- Bracket between a round pitch hub and the end of a flat yoke bow. Origin on the hub's axis at its inner face: z outward, y along the bow.
- Hub: 90 mm across, 12 thick. M4 fasteners on a 76 mm circle at -17°, 0° and 17° from y, and 3 mm dowels at ±8.5°.
- Bow: 6 mm thick, faces at x = ±3, from z = 0.5 to 18, beginning at y = 45.5. M4 holes at y = 56 and 76, dowels at y = 50 and 84, all at z = 9.
- Only flat faces and dowels may locate the joint.
- A turning frame passes inside; keep fasteners and all within z = -15.
- Load: 25 N any way at the hub, and 1.25 N m about its axis.
- 40 a year.

The two neighbours meet at right angles: the hub offers a flat face and the bow its side. The foot therefore has a pad for one and a fin for the other, milled from a single block of 6061 so that both faces are cut square.

The pad is 8 mm thick and 34 wide, and takes the three hub fasteners in 4.5 mm holes. Its arm runs out to y = 92 under the bow. The fin rises 16 mm beside the bow, with its face at x = -3. It is about 10 mm thick at the root and 3 at the tip, since the bending dies out along it. At the outer screw there is still 5.5 mm of M4 thread.

The fin is cut back to a 45.5 mm radius, 0.5 mm clear of the hub's rim, so the rim cannot push the joint out of place. The loads are small: 1.25 N m is 33 N at the hub screws.

The model, in CadQuery:

```python
"""Bow foot. A pad on the hub's inner face, and a fin that stands clear of the hub's rim and laps the bow."""

import math
import cadquery as cq

BAR = 6
CLEAR = {2.5: 2.9, 3: 3.4, 4: 4.5, 5: 5.5, 6: 6.6}  # clearance holes
PIN_D = 3
LAP_GAP = 0.5  # at the edges of a dowelled lap, so that only its face and dowels locate it
BOW_DEEP = 18
LAP_HOLES = (56, 76)  # from the pitch axis
LAP_PINS = (50, 84)
FOOT_T, FOOT_FIN, FOOT_W, FOOT_Y, FOOT_ROOT, FOOT_TIP, FOOT_R = 8, 16, 34, (31, 42, 48, 92), 13, 6, 6
FLANGE_D = 90
FLANGE_PCD = 76
FOOT_SPREAD = 17


def polar(radius, *angles):
    return [(radius * math.cos(math.radians(a)), radius * math.sin(math.radians(a))) for a in angles]


FOOT_HOLES = polar(FLANGE_PCD / 2, 90 - FOOT_SPREAD, 90, 90 + FOOT_SPREAD)
FOOT_PINS = polar(FLANGE_PCD / 2, 90 - FOOT_SPREAD / 2, 90 + FOOT_SPREAD / 2)

low, wide, root, tip = FOOT_Y
foot = (
    cq.Workplane("XY", origin=(0, 0, -FOOT_T))
    .polyline([(-FOOT_W / 2, low), (FOOT_W / 2, low), (FOOT_W / 2, wide), (BAR / 2, root), (BAR / 2, tip), (-FOOT_TIP, tip), (-FOOT_ROOT, root), (-FOOT_W / 2, wide)])
    .close()
    .extrude(FOOT_T + FOOT_FIN)
    .edges("|Z").filter(lambda e: abs(e.Center().y - root) < 0.01).fillet(FOOT_R)
    .edges("|Z").filter(lambda e: e.Center().y < wide + 0.01).fillet(2)
)

# above the pad, only the fin is left: clear of the rim, and to one side of the bow
rim = cq.Workplane("XY").circle(FLANGE_D / 2 + LAP_GAP).extrude(FOOT_FIN)
bow = cq.Workplane("XY").box(FOOT_W, 2 * tip, FOOT_FIN, centered=False).translate((-BAR / 2, 0, 0))
foot = foot.cut(rim).cut(bow)

foot = (
    foot.copyWorkplane(cq.Workplane("XY"))
    .pushPoints(FOOT_HOLES).hole(CLEAR[4])
    .pushPoints(FOOT_PINS).hole(PIN_D)
)

for d, heights in ((4, LAP_HOLES), (PIN_D, LAP_PINS)):
    foot = foot.cut(
        cq.Workplane("YZ", origin=(-BAR / 2, 0, BOW_DEEP / 2))
        .pushPoints([(y, 0) for y in heights])
        .circle(d / 2)
        .extrude(-FOOT_W)
    )

result = foot
```
